Two hand winches sit side by side in a cart's crank box, fixed to its front wall, and their rear ends need carrying on the cart's side rails. Taking the point midway between the crank shafts as datum, the shafts lie 120 mm to each side, and each 12 mm shaft end stands 1 mm proud of the winch's flat rear face. That face has two M5 threads 25 mm from the shaft on a line leaning 20 degrees, the outer thread being higher. The rails' tops are 15 mm below the shafts, with inner faces 215 mm from the middle and box walls at 235 mm; each winch presses down with about 150 N, and 300 machines are built a year.

The job is a beam across 430 mm of clear space, with 150 N about 100 mm in from each support.

I stand a strip of 3 mm S235 on edge, 450 x 34 mm, so it rests on each rail over 10 mm. The moment is 15 N m. At the weakest screw hole that gives about 40 MPa. The same strip laid flat would see nearly 300 MPa and yield.

Laser cutting makes the outline and all six holes in one go. Two 14 mm holes clear the protruding shaft ends, so the strip lies flat on the winches. Four 6 mm holes take M5 screws with 1 mm of play, which lets the lower edge settle on both rails before tightening. The strip is zinc plated, as it is screwed in after the cart is coated.

The part in build123d (millimetres):

```python
"""Winch bearer. Carries the rear cheeks of both winches on the side rails. Its origin lies between the crank shafts."""

from build123d import *

POST_TUBE = (20, 20, 1.5, 2.5)
PLATE_T = 3
BOX_Z = 720
CRANK_X = 120
CRANK_Z = 755
WINCH_LEAN = 20
PANEL_SCREW_X = 25
BEARER = (450, 34)  # length, height
POST = POST_TUBE[0]
CUT = Mode.SUBTRACT
SIDES = (-1, 1)


def panel(x0, x1, y0, y1, radius=0):
    with BuildSketch() as sketch:
        with Locations(((x0 + x1) / 2, (y0 + y1) / 2)):
            Rectangle(x1 - x0, y1 - y0)
        if radius:
            fillet(sketch.vertices(), radius)
    return sketch.sketch


length, high = BEARER
foot = BOX_Z + POST - CRANK_Z
with BuildPart() as bearer:
    with BuildSketch():
        add(panel(-length / 2, length / 2, foot, foot + high, 1.5))
        for s in SIDES:
            with Locations((s * CRANK_X, 0)):
                Circle(7, mode=CUT)
                with PolarLocations(PANEL_SCREW_X, 2, s * WINCH_LEAN):
                    Circle(6 / 2, mode=CUT)
    extrude(amount=PLATE_T)

result = bearer.part
```
